- Separates vacuum from air between two rings of magnets in a rotary feedthrough. Datum: front end, z = 0.
- Front: a 316L hub, 94.94 mm across, enters 10 mm and is joined gas-tight.
- Inside: an 86.0 mm rotor turns at z = 28.7 to 75.9, inserted from the front. Its 86 mm bearing sits at z = 82.4 to 90.4, with a 2 mm spring behind it.
- Outside: magnet holders of 89.2 mm bore turn at z = 29.7 to 74.9. Each gap needs at least 0.3 mm; every extra 0.1 mm between the magnets costs about 5% of torque.
- A bearing of 101.6 mm bore sits at z = 21.2 to 27.55, pushed forwards.
- Rear: a removable ring with an M85 x 1.5 thread, an 82.5 mm pilot and a stop at z = 95.4. A 3.9 mm locking point enters at z = 123.
- CF63 knife edge, 77.2 mm, facing a port at z = 130.9. Bore at least 65 mm.
- 1 bar outside; 2.3 kN radial at the rear bearing; bake at 250 °C.
- 150 a year.

Only 1.6 mm of radius lies between rotor and magnet holders. Two gaps of 0.4 mm leave a 0.8 mm wall. Air stresses it to 5.5 MPa. The bearing load, 57 mm from the thin part's root, adds about 28 MPa. 316L carries that easily, is non-magnetic and welds to the hub.

The ends stay thick: a 105 mm neck in front, and a nose bored to 68.3 mm behind. The part is bored and threaded as thick hollow bar, then turned thin on a mandrel. A 1 mm cone eases the step at the thin wall's root.

The knife edge is cut on the nose itself, so the thread outside it never has to seal. The locking hole is 2.5 mm deep and blind, leaving 4.6 mm to the vacuum.

The outer bearing seat is 101.5 mm, because 316L outgrows a bearing ring in a bake. Inside, a 1 mm cone leads the rear bearing into its 86.05 mm seat.

The part in build123d (millimetres):

```python
"""Vacuum wall."""

import math
from build123d import *

BORE = 68.3  # clear bore
LENGTH = 150.7  # between the feedthrough's two flange faces; it and the X_ stations count from the front one, FLANGE_T ahead of z = 0
EDGE, BREAK = 0.5, 0.3  # chamfers at the hub's bore and the outer bearing's seat, and at the rear stop
LEAD_IN = 1  # cone ahead of a buried bearing seat
PLAY = 0.06
FLOAT = 0.05  # round the rear bearing, which a spring must slide dry
AIR_FLOAT = 0.1  # inside the outer bearing, whose seat outgrows it in a bake
REAR_OD = 86
REAR_W = 8
AIR_ID = 101.6
CF63_RECESS = 82.5
CF63_KNIFE = 77.2
KNIFE_TIP, SEAL_FLOOR, KNIFE_ANGLE = 0.65, 1.2, 20
FLANGE_T = 19.8
HUB_D, HUB_L = 95, 10  # enters the wall's neck
WELD_LIP, WELD_LIP_D, WELD_RELIEF_W, WELD_RELIEF_D = 1, 87.6, 2, 90.8
NECK_D, NECK_L = 105, 21.2
WALL_ID, WALL_OD, WALL_ROOT, AIR_SEAT_L = 86.8, 88.4, 1, 7
NOSE_THREAD = 85
NOSE_L = 35.5
NOSE_LAND = 20
NOSE_RELIEF_D, NOSE_RELIEF_W = 82.6, 3
REAR_LIP = 2
MAGNET_L = 40
MAGNET_PLAY = 0.1
CHEEK_T = 3.5
NUT_L = 6.5
BRAKE_ANGLE = 45
BRAKE_W = 11
BRAKE_END_PLAY = 0.4
DOG_HOLE = 4
DOG_DEPTH = 2.5
SHAFT_SPRING_H = 2
X_MAGNETS = 52
RING_L = MAGNET_L + 2 * MAGNET_PLAY
X_RING_END = X_MAGNETS + RING_L
X_NUT = X_RING_END + CHEEK_T
X_REAR_BEARING = X_NUT + NUT_L
X_BRAKE = LENGTH - REAR_LIP - BRAKE_END_PLAY - BRAKE_W / 2
KNIFE_SLOPE = math.tan(math.radians(KNIFE_ANGLE))
REAR_BORE = REAR_OD + FLOAT
AIR_SEAT_D = AIR_ID - AIR_FLOAT
WALL_L = LENGTH - FLANGE_T
WALL_SEAT = X_REAR_BEARING - EDGE - FLANGE_T
WALL_FLOOR = X_REAR_BEARING + REAR_W + SHAFT_SPRING_H - FLANGE_T
WALL_SHOULDER = WALL_L - NOSE_L
NOSE_D = CF63_RECESS - PLAY
NOSE_STEP = WALL_L - NOSE_LAND
NOSE_CREST = NOSE_STEP - (NOSE_THREAD - NOSE_D) / 2


def section(*corners):
    """Half section of a turned piece, from (diameter, z) corners."""
    Polygon(*[(d / 2, z) for d, z in corners], align=None)


def rims(piece, *corners):
    """The circular edges at these (diameter, z) corners."""
    return [edge for edge in piece.edges().filter_by(GeomType.CIRCLE) for d, z in corners
            if abs(2 * edge.radius - d) < 0.001 and abs(edge.arc_center.Z - z) < 0.001]


def radial(angle, radius, z):
    """A place on a piece's round side, with z pointing outward."""
    return Rot(0, 0, angle) * Location((radius, 0, z), (0, 90, 0))


def knife(tip_d, outer_d):
    """A CF knife edge as (diameter, depth): inner foot, tip, end of the outer flank."""
    return [(tip_d - 2 * (SEAL_FLOOR - KNIFE_TIP) * KNIFE_SLOPE, SEAL_FLOOR), (tip_d, KNIFE_TIP),
            (outer_d, KNIFE_TIP + (outer_d - tip_d) / 2 * KNIFE_SLOPE)]


def weld_lip(seam, way):
    """A thin lip at the inside weld, and the relief groove behind it."""
    lip, relief = seam + way * WELD_LIP, seam + way * (WELD_LIP + WELD_RELIEF_W)
    return [(WELD_LIP_D, seam), (WELD_LIP_D, lip), (WELD_RELIEF_D, lip), (WELD_RELIEF_D, relief), (WALL_ID, relief)]


seat_end, relief_end = NECK_L + AIR_SEAT_L, WALL_SHOULDER + NOSE_RELIEF_W
edge = [(d, WALL_L - depth) for d, depth in reversed(knife(CF63_KNIFE, NOSE_D))]  # CF63 knife edge
with BuildPart() as wall:
    with BuildSketch(Plane.XZ):
        section((HUB_D, HUB_L), (HUB_D, 0), (NECK_D, 0), (NECK_D, NECK_L), (AIR_SEAT_D, NECK_L), (AIR_SEAT_D, seat_end),
                (WALL_OD, seat_end), (WALL_OD, WALL_SHOULDER), (NOSE_RELIEF_D, WALL_SHOULDER),
                (NOSE_RELIEF_D, relief_end), (NOSE_THREAD, relief_end), (NOSE_THREAD, NOSE_CREST), (NOSE_D, NOSE_STEP), *edge,
                (BORE, WALL_L - SEAL_FLOOR), (BORE, WALL_FLOOR), (REAR_BORE, WALL_FLOOR), (REAR_BORE, WALL_SEAT),
                (WALL_ID, WALL_SEAT - LEAD_IN), *reversed(weld_lip(HUB_L, 1)))
    revolve(axis=Axis.Z)
    chamfer(rims(wall, (HUB_D, 0), (AIR_SEAT_D, seat_end)), EDGE)
    chamfer(rims(wall, (WALL_OD, WALL_SHOULDER)), BREAK)
    chamfer(rims(wall, (WALL_OD, seat_end)), WALL_ROOT)
    with Locations(radial(BRAKE_ANGLE, NOSE_D / 2, X_BRAKE - FLANGE_T)):
        Hole(DOG_HOLE / 2, DOG_DEPTH)

result = wall.part
```
